Between a gripper's round head and its slim shell we need a collar that closes the gap, holds the shell down and keeps a light band from turning.

z starts at the robot's flange and runs toward the fingers. The head is 76 mm across and ends at z = 34, with M3 threads at (0, ±33.5). The shell stands on it, 78 x 56 mm with 20 mm corners at z = 34, and shrinks by 0.15 mm in each width per millimetre. It has 2 mm thick ears over the threads, which this part must clamp.

The light band ends at z = 20 with an outer radius of 46.4 mm. A spigot of 45.2 mm radius goes on for 1.5 mm. At y = ±46 the band has grooves about 1.2 mm deep, from 7.5 mm wide at z = 6 to 7.2 mm at z = 20, to clock it by.

Hands and workpieces bump into it. One per gripper, 1,500 a year.

It is a cup with a shaped hole in its roof, moulded in PC-ABS with walls of mostly 2 to 2.5 mm.

The roof lies from z = 36 to 38.5. Its underside meets the shell's ears, so two M3 screws through cuff and ears hold both parts on the head. The roof's opening is 78.2 x 56.2 mm, 0.25 mm clear of the shell at its underside and 0.5 mm at its top.

The skirt runs down to z = 20 at 47 mm radius, just outside the light band. A seat of 45.3 mm radius inside it takes the band's spigot with 0.1 mm of play. Two ribs reach on over the band into its grooves. They are 7 mm wide at the root and 6.6 mm at the tip, so they find the grooves easily and end up with 0.1 mm a side.

A 0.8 mm step runs round the skirt, and a hood with 2 mm walls rises over one narrow side of the shell to z = 60.

The part in build123d (millimetres):

```python
"""Cuff."""

import math
from typing import NamedTuple
from build123d import *

class Holes(NamedTuple):
    """Like holes in one face, whose z points out of the metal. kind: drill, tap or ream."""
    face: Plane
    spots: list
    d: float
    depth: float
    kind: str = "drill"
    counterbore: tuple = ()
    countersink: float = 0


def above(z, frame=Plane.XY):
    return frame.offset(z)


PITCH = {2.5: 0.45, 3: 0.5, 4: 0.7, 5: 0.8, 6: 1, 8: 0.5, 10: 1.5}  # M8 is a fine thread here
CLEAR = {2.5: 2.9, 3: 3.4, 4: 4.5, 5: 5.5, 6: 6.6, 8: 9, 10: 11}
SKIN = 2.5  # moulded covers
DECK_END = 34
SHELL_SCREWS = [(0, 33.5), (0, -33.5)]
CUFF_R, BAND_TOP, BAND_END, CUFF_END = 47, 6, 20, 38.5
LAP, LAP_R, LAP_PLAY = 1.5, 45.2, 0.1  # the light band's spigot in the cuff: length, radius and play
CUFF_SEAM, CUFF_STEP = 26, 0.8  # a step runs round the cuff, on the fingers' side of the light band
HOOD, HOOD_MIDDLE, HOOD_END, HOOD_WALL = (18, 24, 4), 34, 60, 2  # the cuff runs on as a hood over the shell's narrow side
CUFF_RIB = 7  # two ribs of the cuff cross the light band and clock it
SHELL_TOP = (78, 56, 20)
SHELL_FOOT = (67, 45, 8.5)
SHELL_END = 108


def outline(points, plane=Plane.XY):
    """A closed sketch; a point's third number rounds that corner."""
    with BuildSketch(plane) as sketch:
        with BuildLine():
            Polyline([p[:2] for p in points], close=True)
        make_face()
        for x, y, radius in (p for p in points if len(p) == 3):
            fillet(sketch.vertices().sort_by_distance((x, y, 0))[0], radius)
    return sketch.sketch


def turned(points, frame=Plane.XY):
    """The solid that a half section of (radius, z) sweeps about the frame's axis."""
    with BuildPart() as part:
        revolve(outline(points, Plane.XZ), Axis.Z)
    return part.solid().moved(frame.location)


def pilot_drill(holes):
    """Diameter and full depth of the drill that goes first."""
    if holes.kind == "tap":
        return holes.d - PITCH[holes.d], holes.depth + 2 * PITCH[holes.d]
    return (holes.d - 0.2, holes.depth + 1) if holes.kind == "ream" else (holes.d, holes.depth)


def drill(*sets):
    """Cuts sets of holes into the part being built."""
    for holes in sets:
        d, depth = pilot_drill(holes)
        r = holes.d / 2
        mouth = [(r, 0)]
        if holes.counterbore:
            wide, deep = holes.counterbore
            mouth = [(wide / 2, 0), (wide / 2, -deep), (r, -deep)]
        if holes.countersink:
            mouth = [(holes.countersink / 2, 0), (mouth[0][0], mouth[0][0] - holes.countersink / 2), *mouth[1:]]
        under = [(d / 2, -holes.depth), (d / 2, -depth)] if holes.kind != "drill" else []
        tool = turned([(0, 0), *mouth, (r, -holes.depth), *under, (0, -depth - d / 2 * math.tan(math.radians(20)))])
        add([tool.moved(holes.face.location * Pos(*spot) * Rot(0, 0, 17)) for spot in holes.spots], mode=Mode.SUBTRACT)


def lofted(sketches, ruled=True):
    return Solid.make_loft([s.face().outer_wire() for s in sketches], ruled)


def rounded_box(size, plane):
    with BuildSketch(plane) as sketch:
        RectangleRounded(*size)
    return sketch.sketch


def across_band(section, widths):
    """What lies of a ring in front and behind, between two drafted sides; widths at the band's top and end."""
    (top, end), (low, high) = widths, (pick(z for _, z in section) for pick in (min, max))
    sides = outline([(-top / 2, low - 0.1), (top / 2, low - 0.1), (end / 2, high + 0.1), (-end / 2, high + 0.1)], Plane.XZ.offset(60))
    return (turned(section) & Solid.extrude(sides.face(), (0, 120, 0))).solids()


def shell_body(inset=0.0, past=0.0):
    """The gripper shell's tapered form."""
    size = lambda z: [a + (b - a) * (z - DECK_END) / (SHELL_END - DECK_END) - inset * k for a, b, k in zip(SHELL_TOP, SHELL_FOOT, (2, 2, 1))]
    return lofted([rounded_box(size(z), above(z)) for z in (DECK_END - past, SHELL_END + past)])


CUFF_OUTSIDE = [(0, BAND_END), (CUFF_R, BAND_END), (CUFF_R - 0.1, CUFF_SEAM), (CUFF_R - 0.1 - CUFF_STEP, CUFF_SEAM + 0.3), (CUFF_R - 2, CUFF_END, 3), (0, CUFF_END)]
CUFF_INSIDE = [(0, BAND_END), (LAP_R + LAP_PLAY, BAND_END), (LAP_R + LAP_PLAY, BAND_END + LAP + LAP_PLAY), (CUFF_R - SKIN, BAND_END + LAP + LAP_PLAY),
               (CUFF_R - 1.7 - SKIN, CUFF_END - SKIN, 0.8), (0, CUFF_END - SKIN)]
CUFF_RIB_SECTION = [(LAP_R + 0.3, BAND_TOP + LAP_PLAY), (CUFF_R - 0.3, BAND_TOP + LAP_PLAY), (CUFF_R, BAND_END), (LAP_R + LAP_PLAY, BAND_END)]


def cuff_opening():
    w, h, r = SHELL_TOP
    return lofted([rounded_box((w + grow, h + grow, r + grow / 2), above(z)) for z, grow in ((CUFF_END - SKIN, 0.2), (CUFF_END + 1, 0.4))])


def hood_body(wall=0.0):
    size = lambda less: [full - k * (wall + less) for full, k in zip(HOOD, (2, 2, 1))]
    body = lofted([rounded_box(size(less), Plane((HOOD_MIDDLE, 0, z))) for less, z in ((0, CUFF_END - SKIN / 2 - 2 * wall), (1, HOOD_END - wall))])
    return body.fillet(2.5 - wall, body.edges().group_by(Axis.Z)[-1])


with BuildPart() as part:
    revolve(outline(CUFF_OUTSIDE, Plane.XZ), Axis.Z)
    revolve(outline(CUFF_INSIDE, Plane.XZ), Axis.Z, mode=Mode.SUBTRACT)
    add(cuff_opening(), mode=Mode.SUBTRACT)
    add(hood_body().cut(shell_body(-0.3)))
    add(hood_body(HOOD_WALL), mode=Mode.SUBTRACT)
    add(across_band(CUFF_RIB_SECTION, (CUFF_RIB - 0.4, CUFF_RIB)))
    drill(Holes(above(CUFF_END), SHELL_SCREWS, CLEAR[3], SKIN + 1))

result = part.part
```
